Rental staff change the battery of a model crawler many times a day, without tools, and something has to hold it down when the car rolls over. Measure from the battery tray's floor, in its middle below the holder. The pack is 47 mm wide and up to 25.1 high, and a foam pad of 44 x 9 x 3 mm goes on top of it. The tray's side walls are 54 mm apart outside. Beside each is a seat at z = 0.8, between two lugs whose inner faces are 13.4 mm apart lengthwise at the clip's height and, with their draft, 13.26 at the seat. A spring clip with 1.2 mm wire passes through both lugs at y = ±30.3, z = 6.3. The pack weighs 0.3 kg and is 139 mm long, with its middle 44 mm behind the holder's. A tumble at 10 g throws it upward with 30 N. Its front end then bears on the tray's floor, 25.5 mm ahead of the holder's middle, and the holder takes 30 N x 69.5 / 25.5 = 82 N. We build 4,000 cars a year.

An arch over the pack, pinned by the two clips, lifts off by hand. It is injection-moulded glass-filled nylon, 13 mm wide at the feet, so it drops between the lugs with 0.13 mm a side at the seat.

Inside it is 54.6 mm wide, to pass the tray's walls, and its underside lies 26.2 mm above the tray's floor, 25.4 above its own feet. The tallest pack leaves 1.1 mm, into which the 3 mm foam is squeezed, so the pack can't rattle. A pack less than 23.2 mm high would lie loose, and needs thicker foam. The arch's flat underside is just big enough for the pad.

The legs are 4.9 mm thick and the top 4.2, with a channel along the outside that leaves 2.6 to 2.8 mm between two ribs. In a tumble, 82 N x 54.6 mm / 4 = 1,120 N mm bends the top. With its ribs that is about 65 MPa, against some 110 MPa for this nylon when moist; without them it would be about 97 MPa, so the ribs must stay. The clip holes are 1.5 mm, cored by a slide. The front and rear faces lean in by 3 degrees, because the mould's halves shut on them.

The part in build123d (millimetres):

```python
"""Battery hoop, drawn in its place in the car: x runs to the rear, z up. The middle of the tray's floor below the hoop, from which the brief measures, lies at (43.5, 0, 128.2)."""

from functools import cache
from math import atan2, cos, radians, tan
from build123d import *

DRAFT = 0.75
WALL = 2.2
SIDES = (-1, 1)
BATTERY_Y = 27
BATTERY_Z = (126, 138, 153)
BATTERY_ROOM = 26.2
STRAP_X = (37, 50)
CLIP_AT = (30.3, 134.5)
CLIP_WIRE = 1.2


def place(axis, u, v, w):
    """The point at u, v across an axis and w along it. Across x lie y and z, across y lie x and z, across z lie x and y."""
    return Vector({"x": (w, u, v), "y": (u, w, v), "z": (u, v, w)}[axis])


def rect(u0, u1, v0, v1, r=0):
    return [(u0, v0, r), (u1, v0, r), (u1, v1, r), (u0, v1, r)]


def disc(u, v, d):
    return [(u, v, d / 2)]


def both(half):
    """An outline that is symmetric about u = 0, from one half of it."""
    return [*half, *((-c[0], *c[1:]) for c in reversed(half))]


def outline(axis, corners, w, inset=0):
    """A closed sketch line through corners (u, v, radius), moved inward by inset. One corner alone is a circle."""
    if len(corners) == 1:
        (u, v, r), = corners
        return Wire.make_circle(r - inset, Plane(place(axis, u, v, w), x_dir=place(axis, 1, 0, 0), z_dir=place(axis, 0, 0, 1)))
    points = [complex(*c[:2]) for c in corners]
    hand = 1 if sum((a.conjugate() * b).imag for a, b in zip(points, points[1:] + points[:1])) > 0 else -1
    arcs = []
    for before, p, after, corner in zip(points[-1:] + points[:-1], points, points[1:] + points[:1], corners):
        a, b = (p - before) / abs(p - before), (after - p) / abs(after - p)
        turn = atan2((b / a).imag, (b / a).real)
        p += inset * hand * 1j * (a + b) / (1 + cos(turn))
        r = corner[2] - inset * (1 if turn * hand > 0 else -1) if len(corner) > 2 and corner[2] else 0
        reach = r * tan(abs(turn) / 2)
        crown = p + (b - a) / abs(b - a) * r * (1 / cos(turn / 2) - 1) if r else p
        arcs.append([place(axis, q.real, q.imag, w) for q in (p - a * reach, crown, p + b * reach)])
    edges = []
    for arc, following in zip(arcs, arcs[1:] + arcs[:1]):
        if (arc[0] - arc[2]).length > 1e-5:
            edges.append(Edge.make_three_point_arc(*arc))
        if (arc[2] - following[0]).length > 1e-5:
            edges.append(Edge.make_line(arc[2], following[0]))
    return Wire(edges)


def prism(axis, corners, span, inset=0):
    return Solid.extrude(Face(outline(axis, corners, span[0], inset)), place(axis, 0, 0, span[1] - span[0]))


def drafted(axis, corners, span, parting=None, neutral=None, draft=DRAFT, inset=0):
    """An outline extruded along an axis over span. It narrows away from the parting (the span's start) and has its size at neutral."""
    lo, hi = sorted(span)
    parting = min(max(span[0] if parting is None else parting, lo), hi)
    inset -= 0 if neutral is None else abs(neutral - parting) * tan(radians(draft))
    halves = []
    for end in {lo, hi} - {parting}:
        straight, way = prism(axis, corners, (parting, end), inset), place(axis, 0, 0, end - parting).normalized()
        walls = [face for face in straight.faces() if abs(face.normal_at().dot(way)) < 0.5]
        halves.append(straight.draft(walls, Plane(place(axis, 0, 0, parting), z_dir=way), draft))
    return halves[0].fuse(halves[1], glue=True) if halves[1:] else halves[0]


def holes(axis, centres, d, span):
    add([prism(axis, disc(u, v, d), span) for u, v in centres], mode=Mode.SUBTRACT)


BATTERY_FLOOR = BATTERY_Z[0] + WALL
HOOP_SEAT = BATTERY_FLOOR + 0.8
CLIP_HOLES, CLIP_HOLE = [(s * CLIP_AT[0], CLIP_AT[1]) for s in SIDES], CLIP_WIRE + 0.3
HOOP_INSIDE = (BATTERY_Y + 0.3, BATTERY_FLOOR + BATTERY_ROOM, 4)


def hoop_arch(half, top, r):
    """An arch over the battery, with draft on its legs."""
    return prism("x", both([(half - (top - HOOP_SEAT) * tan(radians(DRAFT)), top, r), (half, HOOP_SEAT)]), (0, 100))


def hoop_width():
    """The hoop narrows upward, as the halves of its mould shut on these faces."""
    return drafted("z", rect(*STRAP_X, -40, 40), (HOOP_SEAT, HOOP_INSIDE[1] + 5), draft=3)


@cache
def make_battery_hoop():
    """Two clips hold it, so that it lifts off without a tool to change the battery."""
    y, top, _ = HOOP_INSIDE
    with BuildPart() as hoop:
        add(hoop_arch(y + 4.9, top + 4.2, 8.6) & hoop_width())
        add(drafted("z", rect(STRAP_X[0] + 3.8, STRAP_X[1] - 3.8, -40, 40), (top + 5, BATTERY_Z[1] + 2)) - hoop_arch(y + 2.8, top + 2.6, 6.6), mode=Mode.SUBTRACT)
        add(hoop_arch(*HOOP_INSIDE), mode=Mode.SUBTRACT)
        holes("x", CLIP_HOLES, CLIP_HOLE, STRAP_X)
    return hoop.part


result = make_battery_hoop()
```
